A blower head of about 5.4 kg tilts on a sprayer's mast, and this part carries its air duct on the pivot. The datum is where the duct's axis, running outward, crosses the pivot's axis. The duct is 180 mm across; its bell mouth ends 80 mm inward, and an end plate that holds the duct is welded on at 106 mm outward. A fixed bracket has its flat rubbing face 108 mm in front of the datum. A plastic ring on it, 128 mm across, is the pivot; its rim leaves a 3.5 mm gap and stands 13 mm behind the bracket. A clamp screw M8 works 88 mm outward of the pivot. Two electronic units ride along, above and below the duct: 110 × 55 × 22 mm with M4 threads 90 mm apart, and 70 × 44 × 22 mm with threads 50 mm apart. There are eight on each machine, 480 a year, out in spray and among twigs.

The head hangs high on a mast, so I keep it light: a U folded from 3 mm 5052 aluminium, which bends well and stands up to weather. It is laser cut, tumbled, and powder coated after welding.

The front plate is the sliding face. Its 128.8 mm hole turns on the plastic ring, and 3 mm of sheet has 0.5 mm of play in the ring's gap. A 10.5 mm hole, 88 mm out, takes a pressed-in M8 nut, so the clamp works with one hand.

The plate runs from 78 mm inward, just clear of the bell mouth, to the end plate at 106 mm. It is 250 mm high. That leaves 32 mm between the duct's top or bottom and each flange, where the 22 mm units fit and are sheltered. The flanges are 153 mm deep and carry 4.5 mm holes for the units' screws.

Four round holes in the plate and two windows in each flange take out weight.

The part in build123d (millimetres):

```python
"""Cradle."""

from math import radians, tan
from build123d import *

X, Y, Z = Vector(1, 0, 0), Vector(0, 1, 0), Vector(0, 0, 1)
BEND_RADIUS = {1.5: 2, 2: 2.5, 3: 4, 4: 5}  # inside, by sheet thickness
CLEAR = {3: 3.4, 4: 4.5, 5: 5.5, 6: 6.6, 8: 9, 10: 11, 12: 13.5}  # ISO 273 medium
SEAM = 0.3  # each flange of a folded box stops so far short of its corner


def both(v):
    return (-v, v)


BRACKET_T = 3
SLIDE_Y = -108
PIVOT_D = 128
CLAMP_R = 88
CRADLE_X, CRADLE_H, CRADLE_REAR = (-78, 106), 125, 45
HEAD_UNITS = {"Blower controller": ((110, 55, 22), Vector(-8, -56, CRADLE_H - BRACKET_T)), "Charger": ((70, 44, 22), Vector(-28, -56, BRACKET_T - CRADLE_H))}


def along(at, way):
    """A place whose z points along way."""
    return Plane(origin=at, z_dir=way).location


def block(x, y, z, radius=0, about=Axis.Z, mode=Mode.ADD):
    """A box between two values on each axis, its edges along one axis rounded."""
    box = Solid.make_box(abs(x[1] - x[0]), abs(y[1] - y[0]), abs(z[1] - z[0]), Plane((min(x), min(y), min(z))))
    add(box.fillet(radius, box.edges().filter_by(about)) if radius else box, mode=mode)


def boss(d, points, way, length, mode=Mode.ADD):
    with Locations(*[along(p, way) for p in points]):
        Cylinder(d / 2, length, align=(Align.CENTER, Align.CENTER, Align.MIN), mode=mode)


def holes(d, points, way, depth):
    boss(d, points, way, depth, Mode.SUBTRACT)


def facing(panel):
    return sum(((a - panel[0]).cross(b - panel[0]) for a, b in zip(panel, panel[1:])), Vector()).normalized()


def shared_edge(one, other):
    """The numbers of two edges that lie along each other, if two panels have such."""
    for i, (a, b) in enumerate(zip(one, one[1:] + one[:1])):
        way = (b - a).normalized()
        for j, (c, d) in enumerate(zip(other, other[1:] + other[:1])):
            low, high = sorted(((c - a).dot(way), (d - a).dot(way)))
            if max((p - a).cross(way).length for p in (c, d)) < 1e-3 and min(high, (b - a).length) - max(low, 0) > 1:
                return i, j


def folded(t, inward, *panels, beside=(), relief=0):
    """Sheet metal of thickness t. Each panel is given by the corners of one face, and is bent from the first earlier panel that
    it shares an edge with. The metal lies toward inward of the first panel. Other shared edges, and those shared with the
    panels beside it, are open corner seams. Each bend stops short of its ends by relief."""
    r, panels, beside = BEND_RADIUS[t], [[Vector(p) for p in panel] for panel in panels], [[Vector(p) for p in panel] for panel in beside]
    if facing(panels[0]).dot(Vector(inward)) > 0:
        panels[0].reverse()
    way = lambda panel, i: (panel[(i + 1) % len(panel)] - panel[i]).normalized()
    out = lambda panel, i: way(panel, i).cross(facing(panel))
    setback, bends = [[0] * len(panel) for panel in panels], []
    for k, panel in enumerate(panels[1:], 1):
        m = next(m for m in range(k) if shared_edge(panels[m], panel))
        i, j = shared_edge(panels[m], panel)
        if way(panels[m], i).dot(way(panel, j)) > 0:
            panel.reverse()
            i, j = shared_edge(panels[m], panel)
        angle, convex = facing(panels[m]).get_angle(facing(panel)), facing(panel).dot(out(panels[m], i)) > 0
        setback[m][i] = setback[k][j] = (r + t * convex) * tan(radians(angle / 2))
        bends.append((m, i, k, j, angle, convex))
    for k, panel in enumerate(panels):
        for other in panels[:k] + panels[k + 1:] + [b for b in beside if b != panel and b[::-1] != panel]:
            if (seam := shared_edge(panel, other)) and not setback[k][seam[0]]:
                setback[k][seam[0]] = t * tan(radians(out(panel, seam[0]).get_angle(-out(other, seam[1])) / 2)) + SEAM * (other in panels)
    flats = [[p + (way(panel, i - 1) * -back[i] + way(panel, i) * back[i - 1]) / out(panel, i).dot(way(panel, i - 1)) for i, p in enumerate(panel)] for panel, back in zip(panels, setback)]
    solids = [Solid.extrude(Face(Wire.make_polygon(flat)), facing(panel) * -t) for flat, panel in zip(flats, panels)]
    for m, i, k, j, angle, convex in bends:
        line, normal, start = way(panels[m], i), facing(panels[m]), flats[m][i]
        ends = sorted((p - start).dot(line) for p in (start, flats[m][(i + 1) % len(flats[m])], flats[k][j], flats[k][(j + 1) % len(flats[k])]))
        a, b = start + line * (ends[1] + relief), start + line * (ends[2] - relief)
        axis = Axis(a - normal * (r + t), line) if convex else Axis(a + normal * r, -line)
        solids.append(Solid.revolve(Face(Wire.make_polygon([a, b, b - normal * t, a - normal * t])), angle, axis))
    add(solids)


def flat_y(x, y, z):
    return [(x[0], y, z[0]), (x[1], y, z[0]), (x[1], y, z[1]), (x[0], y, z[1])]


def flat_z(x, y, z):
    return [(x[0], y[0], z), (x[1], y[0], z), (x[1], y[1], z), (x[0], y[1], z)]


def on_plate(x, z, y=SLIDE_Y):
    return Vector(x, y, z)


def head_unit_screws(name):
    size, at = HEAD_UNITS[name]
    return [at + X * s for s in both(size[0] / 2 - 10)]


t, z = BRACKET_T, both(CRADLE_H)
with BuildPart() as part:
    folded(t, Y, flat_y(CRADLE_X, SLIDE_Y, z), *[flat_z(CRADLE_X, (SLIDE_Y, CRADLE_REAR), height) for height in z])
    holes(PIVOT_D + 0.8, [on_plate(0, 0)], Y, t)
    holes(10.5, [on_plate(CLAMP_R, 0)], Y, t)
    holes(40, [on_plate(x, height) for x in (-40, 48) for height in both(88)], Y, t)
    for x in ((-58, -8), (36, 90)):
        block(x, (-12, 26), z, 12, mode=Mode.SUBTRACT)
    for name, way in zip(HEAD_UNITS, (Z, -Z)):
        holes(CLEAR[4], head_unit_screws(name), way, t)

result = part.part
```
